Table tennis balls, 40 mm, fall from a bowl through this part into a turning rotor that feeds them out singly. Datum: rotor axis on the top face of the feed channel below, z up, mm.

- Channel: bore 110, outside 116. Three 3.5 mm tapping screws, 13 long, go down into it on radius 64 at -10°, 80° and 250°; they should enter it by 9.
- A steel sheet with a 110 hole lies at z = 57, with the bowl on top. Four 3.5 × 13 tapping screws at (±52, ±36) come down through both, 4.9 in all, and hold here.
- A 20 mm agitator post turns on the axis.
- Balls leave below toward -x at y = 32, their tops at z = -9.5. Balls above must not press on them there.
- Half a kilogram of balls; indoors; 100 a year.

Bosses at both ends, a thin tube and a part-roof inside would need a complicated mould. At 100 a year the part is sintered in PA12, which needs no tool or supports and holds tapping screws well.

The tube carries on the channel's 110 mm bore with a 3 mm wall, so balls meet no ledge on the way down. It is 57 mm high and fills the gap to the sheet.

Over the exit, a 3 mm roof covers the part of the bore with y above 0 and x below 10. It takes the weight of the heap, and the ball beneath has 9.5 mm of air. Its inner edge keeps 1.5 mm from the agitator post.

The lower lugs are 4 mm thick, which gives the screws their 9 mm in the channel. The upper bosses are 14 mm across and 13 mm tall. Their 2.8 mm pilots stop after 10 mm.

The part in CadQuery (millimetres):

```python
"""Feed throat. The top face of the feed channel, z = 0 in the brief, lies at z = 199 here."""

import math
import cadquery as cq

SHEET_T = 2
CASING_H = 258
BOWL_T = 2.9
WELL_D = 110
WELL_TOP = 199
STIRRER_D = 20
WALL = 3
CLEARANCE = 3.9
TAPPING_PILOT = 2.8
SCREW_LENGTH = 13
THROAT_GRIP = 4
BOWL_GRIP = SHEET_T + BOWL_T
PILOT_DEPTH = math.ceil(SCREW_LENGTH - BOWL_GRIP + 1.5)

BOWL_SCREWS = [(i * 52, j * 36) for i in (-1, 1) for j in (-1, 1)]
THROAT_SCREWS = [(64 * math.cos(math.radians(a)), 64 * math.sin(math.radians(a))) for a in (-10, 80, 250)]

top = CASING_H - SHEET_T
lower = cq.Workplane("XY", origin=(0, 0, WELL_TOP))
upper = cq.Workplane("XY", origin=(0, 0, top))

# the roof that keeps other balls from the exit
roof = (
    lower.circle((WELL_D + WALL) / 2).circle((STIRRER_D + 3) / 2).extrude(WALL)
    .intersect(cq.Workplane("XY").box(WELL_D + 10, WELL_D, top, centered=False).translate((-WELL_D, 0, 0)))
)

throat = (
    lower.circle(WELL_D / 2 + WALL).extrude(top - WELL_TOP)
    .union(lower.pushPoints(THROAT_SCREWS).circle(15 / 2).extrude(THROAT_GRIP))
    .union(upper.pushPoints(BOWL_SCREWS).circle(14 / 2).extrude(-13))
    .cut(lower.circle(WELL_D / 2).extrude(top - WELL_TOP))
    .union(roof)
    .cut(lower.pushPoints(THROAT_SCREWS).circle(CLEARANCE / 2).extrude(THROAT_GRIP))
    .cut(upper.pushPoints(BOWL_SCREWS).circle(TAPPING_PILOT / 2).extrude(-PILOT_DEPTH))
)

result = throat
```
